A plastic cam in our pull switch needs a conductor that joins two spring contacts on every second quarter turn. Zero is the cam's underside, on its axis.

The cam is 2.4 high, with a disc above it. Cover only two opposite lobes of its four. Each covered lobe has a flat 6.5 from the axis, from x = −1.5 to 1.6, then turns over a 5.5 radius and runs straight to a crest at x = 8, y = 1.5. Under the cam is a central stub of 5.6 mm, in a cross slot 8.6 wide. A fixed boss lies at −0.95.

The contacts are blades, touching from −0.8 to 2.2 with up to 1.5 N, and must slide on and drop off cleanly. In the off position this part passes over two live rivets, tops at −2.3, radius 8; keep 1.5 mm from each. Current 0.26 A; 50,000 a year.

One piece must join opposite sides of the cam without touching the bare lobes, so it is a U that straddles the cam from below. C260 brass strip of 0.3 mm is ample for 0.26 A, and a progressive die makes it.

The base is 2.8 wide and widens to an 8.4 mm disc, with a 5.8 hole over the stub. Its underside is at −0.75. That leaves 0.2 to the boss and 1.55 to each live rivet, which is the switch's tightest gap, so any slip of the bridge down the cam comes straight off it. With a plain hole, 0.2 loose on the stub, nothing stops such a slip: the sides only stand against the flats. With the blades off the brass, the bridge then drops 0.2 onto the boss, which leaves 1.35 to each live rivet, 0.15 too little. So the hole has three points, each 1 wide, that reach in to a 5.4 circle and bite 0.1 into the stub. They hold the bridge wherever the press leaves it, so it is pushed up the stub until it stops: the wings meet the disc after 0.1 at most, which only widens the gap to the rivets.

The sides stand on the two flats. From each, a wing 2.1 high follows its lobe and ends at the crest, so a blade leaves the brass exactly where it drops. The wings are curved before the sides are folded up, while the strip is still flat enough to reach. As drawn, they stop 0.1 short of the disc; the push up the stub may close that.

The part in FreeCAD (millimetres):

```python
"""Bridge. Zero here is its own underside, 0.75 below the cam's."""

import math

import FreeCAD as App
import Part
from FreeCAD import Vector

RUN = 0.2
STRIP = 0.3
CAM_R, CAM_CREST = 6.5, 8  # foot and crest under the brass; each gap opens to 1.5 at once
CAM_STEP, CAM_KNEE, CAM_BEND = 1.5, 4.4, 5.5
CAM_H = 2.4
STUB_D = 5.6
POINT_W, BITE = 1, 0.1  # the hole's points hold the bridge up on the stub
BRIDGE_D, BRIDGE_BEND = 8.4, 0.75

side, half, top = CAM_R + STRIP, CAM_STEP - RUN / 2, BRIDGE_BEND + CAM_H - RUN / 2


def rounded_box(y, z, radius):
    """Box out to y on both sides, up from z, its lower edges along x rounded."""
    box = Part.makeBox(2 * half, 2 * y, top, Vector(-half, -y, z))
    edges = [
        e for e in box.Edges
        if e.BoundBox.ZMax < z + 0.01 and e.BoundBox.XLength > 0.01
    ]
    return box.makeFillet(radius, edges)


# strip bent up at both ends
inside = rounded_box(side - STRIP, STRIP, BRIDGE_BEND - STRIP)
strip = rounded_box(side, 0, BRIDGE_BEND).cut(inside)

# each wing wraps a lobe
slope = math.atan2(CAM_R - CAM_STEP, CAM_CREST - CAM_KNEE)
bend_x = CAM_KNEE - CAM_BEND * math.tan(slope / 2)
bend_y = CAM_R - CAM_BEND


def on_bend(r, angle):
    """Point of the knee's bend at radius r, angle from +y towards +x."""
    return Vector(bend_x + r * math.sin(angle), bend_y + r * math.cos(angle), top)


outer = CAM_BEND + STRIP
outline = Part.Wire([
    Part.makePolygon([Vector(CAM_CREST, CAM_STEP, top), on_bend(CAM_BEND, slope)]),
    Part.Arc(
        on_bend(CAM_BEND, slope), on_bend(CAM_BEND, slope / 2), on_bend(CAM_BEND, 0)
    ).toShape(),
    Part.makePolygon([
        on_bend(CAM_BEND, 0),
        Vector(-half, CAM_R, top),
        Vector(-half, side, top),
        on_bend(outer, 0),
    ]),
    Part.Arc(on_bend(outer, 0), on_bend(outer, slope / 2), on_bend(outer, slope)).toShape(),
    Part.makePolygon([
        on_bend(outer, slope),
        Vector(CAM_CREST + STRIP * math.sin(slope), CAM_STEP + STRIP * math.cos(slope), top),
        Vector(CAM_CREST, CAM_STEP, top),
    ]),
])
wing = Part.Face(outline).extrude(Vector(0, 0, -(CAM_H - STRIP)))

plate = Part.makeCylinder(BRIDGE_D / 2, STRIP)
# the hole clears the stub, but for three points that bite into it
point = Part.makeBox(
    POINT_W, POINT_W, STRIP, Vector(STUB_D / 2 - POINT_W / 2, -POINT_W / 2, 0)
)
points = [point.rotated(Vector(0, 0, 0), Vector(0, 0, 1), angle) for angle in (0, 120, 240)]
core = Part.makeCylinder(STUB_D / 2 - BITE, STRIP)
hole = Part.makeCylinder((STUB_D + RUN) / 2, STRIP).cut(points).fuse(core)

result = (
    strip.fuse([wing, wing.rotated(Vector(0, 0, 0), Vector(0, 0, 1), 180), plate])
    .cut(hole)
    .removeSplitter()
)
Part.show(result)
```
